A supervisor watches the work in a clean bench from either side, through a fixed window. This is its pane.

- The opening has a level lower edge of 483.6 mm, an upright rear edge of 455 mm and an upper edge of 394.4 mm. The front edge leans back 11.1 degrees. The opening is welded steel and may be 1 mm out.
- A rim 10 mm wide runs round the inside of the opening, with foam tape 1.5 mm thick. Beads of the same width close the outside.
- The pane stands on two blocks 2 mm high, 100 and 380 mm ahead of the lower rear corner.
- From the rim's tape to the outer face of the wall there is 16 mm of room.
- The inside is wiped with 70% ethanol.
- A germicidal lamp, 254 nm, burns inside; its light must not reach people outside.
- It must not break into sharp pieces.
- One pane shape for both sides, 2,000 a year.

Ethanol and the lamp choose the material. Acrylic crazes under ethanol. Soda-lime glass stands it, resists scratching and absorbs light of 254 nm. Toughened, it breaks into blunt crumbs.

Toughened glass can't be cut or drilled afterwards, so the pane is a plain outline without holes, held only at its edges. It is cut, ground and then toughened.

I leave 2 mm all round. That fits the blocks and takes up the opening's 1 mm error without steel touching glass. The pane is then 451 mm high, 479.1 mm along the bottom and 390.8 mm along the top, measured to the sharp corners. The rim and beads still cover 8 mm of its edge. The corners are rounded to 3 mm, since a sharp one chips easily.

At 5 mm thick it weighs 0.196 x 5 x 2.5 = 2.5 kg, so the blocks carry about 24 N. A flat pane can be turned over, and one shape serves both sides.

The model, in CadQuery:

```python
"""Side pane."""

from math import atan, cos, degrees, radians, tan
import cadquery as cq

TUBE = 30
STAND_H = 555
Z_STAND = 110
CABINET_H = 860
HEAD_H = 375
SETBACK = 95
Z_BASE = Z_STAND + STAND_H
Z_SILL, Z_TOP = Z_BASE + TUBE, Z_BASE + CABINET_H
Z_HEAD = Z_TOP - HEAD_H
LEAN = degrees(atan(SETBACK / (Z_HEAD - Z_BASE)))
COS = cos(radians(LEAN))
TAN = tan(radians(LEAN))
Y_JAMB = 520
PANE_T = 5
PANE_CORNER = 3
PANE_PLAY = 2


def side_window(inset):
    """Corners of the opening, drawn in by the inset. x runs back and y up; the origin is level with the lower edge, 520 mm ahead of the lower rear corner."""
    front, height = (TUBE + inset) / COS + TUBE * TAN, Z_HEAD - Z_SILL - inset
    return [(front + inset * TAN, inset), (Y_JAMB - inset, inset), (Y_JAMB - inset, height), (front + height * TAN, height)]


result = (
    cq.Workplane("XY")
    .polyline(side_window(PANE_PLAY))
    .close()
    .extrude(PANE_T)
    .edges("|Z")
    .fillet(PANE_CORNER)
)
```
